The fixed end of a strong compression spring in a switch mechanism needs a seat that bridges two steel plates, each 3.04 mm thick and 39 mm apart. Centred on the spring's axis, each plate has a slot 12.4 mm wide across that axis and 6.8 mm long along it; the spring is 20 mm outside and 12.8 mm inside and pushes with up to 900 N at every switching, and a plunger stem of 11.9 mm slides 12 mm to and fro through the seat, which has to guide it. A slide passes 0.4 mm outside one of the plates, so nothing may stand out there; two seats a switch make 1,000 a year.

A flat plate with a tenon at each end does this without screws: the spring itself holds it against the ends of the slots. It is cut by laser from 6.35 mm S355, the thickness for which the slots leave room.

The body is 38.7 x 22 mm, so it slips between the plates and reaches 1 mm past the spring on each side. The tenons are 12 mm wide and bring the length to 44.7 mm. That is 0.2 mm short of the plates' outer faces at each end, which keeps it clear of the slide.

A 12.2 mm hole guides the stem with 0.3 mm of play. It is smaller than the inside of the spring, so the whole coil rests on metal.

The weakest section is across this hole, where 9.8 mm of width remains. Even with all the load at the middle, 900 N x 42 mm / 4 = 9.45 N m bends it with 9,450 / 65.9 = 143 MPa, less than half the yield strength.

CAD program (build123d, mm):

```python
"""Abutment."""

from functools import cache
from build123d import *

GA11 = 3.04
PLATE_1_4 = 6.35
CRANK_ROOM = 39
SHAFT_D = 12
SEAT_TENON = 12
SPRING_D = 20
X, Y, Z = Vector(1, 0, 0), Vector(0, 1, 0), Vector(0, 0, 1)


def rects(w, h, places=((0, 0),), r=0):
    with BuildSketch() as sketch:
        with Locations(*places):
            RectangleRounded(w, h, r) if r else Rectangle(w, h)
    return sketch.sketch


def pad(sketch, axis, start, end, draft=0, mode=Mode.ADD):
    """Extrudes a sketch along X (drawn in y, z), Y (x, z) or Z (x, y); with draft it narrows toward the end."""
    plane = Plane.YZ.offset(start) if axis is X else Plane.XZ.offset(-start) if axis is Y else Plane.XY.offset(start)
    way = axis * (end - start)
    solids = [Solid.extrude(plane * face, way) for face in sketch.faces()]
    if draft:
        solids = [solid.draft(solid.faces() - solid.faces().filter_by(plane), Plane(plane.origin, z_dir=way), draft) for solid in solids]
    add(solids, mode=mode)


@cache
def make_abutment():
    with BuildPart() as part:
        pad(rects(CRANK_ROOM - 0.3, SPRING_D + 2) + rects(CRANK_ROOM + 2 * GA11 - 0.4, SEAT_TENON), Z, 0, PLATE_1_4)
        Hole(SHAFT_D / 2 + 0.1)
    return part.part


result = make_abutment()
```
